An enclosure is built from flat welded frames, and this upright ends each cross frame where it meets a side frame. It stands between a low rail and a mid rail that are 2100 mm apart, both 60 mm deep. The side frame's post lies flat against its outer face and has M8 threads on the centre line, 300 and 1800 mm above the low rail; a wrench can only come from the opposite side. At the heaviest cross frame about 4 kN hangs on each upright and passes to the side frame through those two points. Cables run down one of the faces square to that joint and need holding at 1300, 1600 and 1900 mm. The frames are welded, so expect a millimetre of error. Make 72 a year.

Square tube, 60 × 60 × 4 mm in S235, matches the rails' depth and needs only a saw cut, drilling and a weld at each end.

The M8 screws bolt through a single wall. A 20 mm hole in the near wall lets head and key pass, and the head bears on the far wall, against the side frame's post. Clamping across the whole tube would squeeze it and need a longer screw. The holes in the far wall are 10 mm, which gives an M8 screw 1 mm of play each way for welding error. If the joint slips that far, each screw carries about 2 kN, and the wall sees 2000/(8 × 4) = 63 MPa in bearing.

Three pairs of 7 mm holes, 20 mm apart, take the cable ties.

CAD program (OpenSCAD, mm):

```openscad
// End post.

$fn = 96;

CLEAR_8 = 9;
SILL_H = 20;
SEAM_Z = 2230;
// wall frames
TUBE = 60;
TUBE_WALL = 4;
MID_RAIL_H = 100;
POST_Z = SILL_H + TUBE;
POST_H = SEAM_Z - MID_RAIL_H / 2 - POST_Z;
POST_BOLTS = [300, 1800];
ANCHOR_ACCESS = 20;
POST_TIES = [1900, 1600, 1300];
TIE_SPAN = 20;
TIE_HOLE = 7;
eps = 0.1;

module rounded_rectangle(wide, high, radius) {
    offset(r = radius)
        square([wide - 2 * radius, high - 2 * radius], center = true);
}

module box_tube(wide, high, wall, length) {
    linear_extrude(length)
        difference() {
            rounded_rectangle(wide, high, 2 * wall);
            rounded_rectangle(wide - 2 * wall, high - 2 * wall, wall);
        }
}

module end_post() {
    difference() {
        box_tube(TUBE, TUBE, TUBE_WALL, POST_H);

        for (z = POST_BOLTS)
            translate([0, 0, z]) {
                rotate([0, 90, 0])
                    cylinder(d = CLEAR_8 + 1, h = TUBE / 2 + eps);
                // the head passes, and bears on the far wall
                rotate([0, -90, 0])
                    cylinder(d = ANCHOR_ACCESS, h = TUBE / 2 + eps);
            }

        for (x = [-TIE_SPAN / 2, TIE_SPAN / 2], z = POST_TIES)
            translate([x, 0, z])
                rotate([-90, 0, 0])
                    cylinder(d = TIE_HOLE, h = TUBE / 2 + eps);
    }
}

end_post();
```
